Two of these bell cranks lift a mower deck, so 600 are made a year. Take the pivot as datum: a 44 mm boss is welded in there. The deck's pin is 130 mm behind it, in a bush of 20 mm outside diameter.

Three more points lie on a line that leans 5 degrees forward from vertical: an actuator's M10 bolt at 87 mm, a 10 mm clevis pin at 112 mm and the centre of a 25 mm cross tube, 20 mm inside, at 144 mm. The tube is welded to the inner face and joins both cranks. The clevis fork is 10 mm wide inside.

The crank swings from 33 degrees down to 13 up. The actuator pushes with up to 2 kN, 32 mm outboard of the crank's middle. Mud and wet grass reach it.

The fork sets the thickness: 8 mm plate leaves 1 mm on each side. The next question is whether 8 mm can take the actuator's offset. 2 kN x 32 mm twists the upper arm with 64 N m. Where the 11 mm bolt hole leaves two strips 17 mm wide, that makes about 117 MPa in shear. S235 yields in shear at about 135 MPa, so it holds, and the cross tube above helps.

The outline wraps the working points: a radius of 31 mm round the boss, 18 mm round the deck pin and 17 mm round the tube, with a 25 mm fillet in the inner corner, where both arms pull.

The plate is laser-cut. The holes for bush and clevis pin are reamed afterwards, since a laser edge is too rough for a press fit or a turning pin. The boss hole is 44.3 mm, for welding. A 14 mm hole opens the cross tube's bore.

The part in build123d (millimetres):

```python
"""Front crank."""

from math import acos, atan2, cos, dist, pi, radians, sin
from build123d import *

CLEAR = {3: 3.4, 4: 4.5, 6: 6.6, 8: 9, 10: 11, 12: 13, 16: 16.5, 20: 20.5}  # bolt holes
WELD_PLAY = 0.3
ARM = 130
CRANK_T = 8
CRANK_LEAN = 5
PUSH_R, TIE_R, TORQUE_R = 87, 112, 144  # radii of actuator pin, tie rod and cross tube
TORQUE_D, TORQUE_WALL = 25, 2.5
BOSS_D = 44
PIN_BUSH_D = 20
HANGER_R = 18
CLEVIS_D = 10


def tangent_angles(circles):
    """For circles (u, v, radius) listed counter-clockwise: the way outward on the straight that leaves each."""
    return [atan2(b[1] - a[1], b[0] - a[0]) - acos((a[2] - b[2]) / dist(a[:2], b[:2])) for a, b in zip(circles, [*circles[1:], circles[0]])]


def rim(circle, angle):
    return Vector(circle[0] + circle[2] * cos(angle), circle[1] + circle[2] * sin(angle))


class Wrap(BaseSketchObject):
    """What a taut band round these circles encloses."""

    def __init__(self, *circles, grow=0, mode=Mode.ADD):
        circles = [(u, v, radius + grow) for u, v, radius in circles]
        angles, edges = tangent_angles(circles), []
        for k, circle in enumerate(circles):
            start, end = angles[k - 1], angles[k]
            edges.append(Edge.make_three_point_arc(rim(circle, start), rim(circle, start + (end - start) % (2 * pi) / 2), rim(circle, end)))
            edges.append(Edge.make_line(rim(circle, end), rim(circles[(k + 1) % len(circles)], end)))
        super().__init__(Face(Wire(edges)), mode=mode)


def drill(seats, d, depth):
    with Locations(*seats):
        Hole(d / 2, depth)


def on_crank(radius):
    """A point of a crank's upper arm, from its pivot."""
    return (-radius * sin(radians(CRANK_LEAN)), radius * cos(radians(CRANK_LEAN)))


top = (*on_crank(TORQUE_R), 17)
holes = [(on_crank(PUSH_R), CLEAR[10]), (on_crank(TORQUE_R), TORQUE_D - 2 * TORQUE_WALL - 6)]

with BuildPart() as plate:
    with BuildSketch() as blank:
        Wrap((0, 0, BOSS_D / 2 + 9), (ARM, 0, HANGER_R))
        Wrap((0, 0, BOSS_D / 2 + 9), top)
        fillet([v for v in blank.vertices() if 10 < v.X < 40 and 10 < v.Y < 40], 25)
        Circle((BOSS_D + WELD_PLAY) / 2, mode=Mode.SUBTRACT)
    extrude(amount=CRANK_T)
    for at, d in [((ARM, 0), PIN_BUSH_D), (on_crank(TIE_R), CLEVIS_D), *holes]:
        drill([Pos(*at)], d, CRANK_T)

result = plate.part
```
